Each post of a 10 m crane tower, a 300 mm square tube with an 8 mm wall, has to stand on its base beam and be removable for transport. From the post's axis, a 25 mm seat plate on the beam reaches at least 270 mm to either side across the aisle, 150 mm toward the crane's middle and 270 mm away from it, and can take holes or threads anywhere; a lifting platform passes close to the post's inner face, so nothing may stand beyond that face. Allow 80 kN m of bending along the rails, in either direction, when the crane hits its end buffers. Forty a year; the post must return to the same place when refitted.

With the inner side closed off, the bolts can stand on three sides of the post only. I make the foot 500 by 400 mm from 25 mm S355, flush with the post's inner face and 100 mm proud of the other three.

Eight M20 bolts go in 22 mm holes: three along each side and two between them on the outer edge. The worse direction of bending presses on the outer edge. The two innermost bolts are then 355 mm from it and carry about 71 kN each, roughly half the proof load of a class 8.8 bolt. They screw down into the seat, so no nut is needed inside the beam.

Two 16 mm dowels bring the post back to its place. A 200 mm round window, hidden inside the tube, saves weight. The plate is laser-cut and the dowel holes are reamed after welding.

The part in build123d (millimetres):

```python
"""Post foot."""

from build123d import *

SIDES = (-1, 1)
HEAVY = 25
CLEAR = {5: 5.5, 6: 6.6, 8: 9, 10: 11, 12: 13.5, 14: 16, 16: 18, 20: 22}  # clearance holes
DOWEL = 16
POST = 300
FOOT = 250
FOOT_BOLTS = [(s * x, y) for s in SIDES for x, y in ((205, -105), (205, -15), (205, 205), (60, 205))]
FOOT_DOWELS = [(s * 205, 130) for s in SIDES]
POST_WINDOW = 200


def span(x0, x1, y0, y1):
    return [(x0, y0), (x1, y0), (x1, y1), (x0, y1)]


def plate(outline, thick, *holes, windows=()):
    """A profile-cut plate about z = 0. holes: (diameter, places); windows: outlines, with rounded corners."""
    with BuildPart() as part:
        with BuildSketch():
            Polygon(*outline, align=None)
            for d, spots in holes:
                with Locations(*spots):
                    Circle(d / 2, mode=Mode.SUBTRACT)
        extrude(amount=thick / 2, both=True)
        for window in windows:
            with BuildSketch() as cut:
                Polygon(*window, align=None)
                fillet(cut.vertices(), 10)
            extrude(amount=thick, both=True, mode=Mode.SUBTRACT)
    return part.part


result = plate(span(-FOOT, FOOT, -POST / 2, FOOT), HEAVY, (CLEAR[20], FOOT_BOLTS), (DOWEL, FOOT_DOWELS), (POST_WINDOW, [(0, 0)]))
```
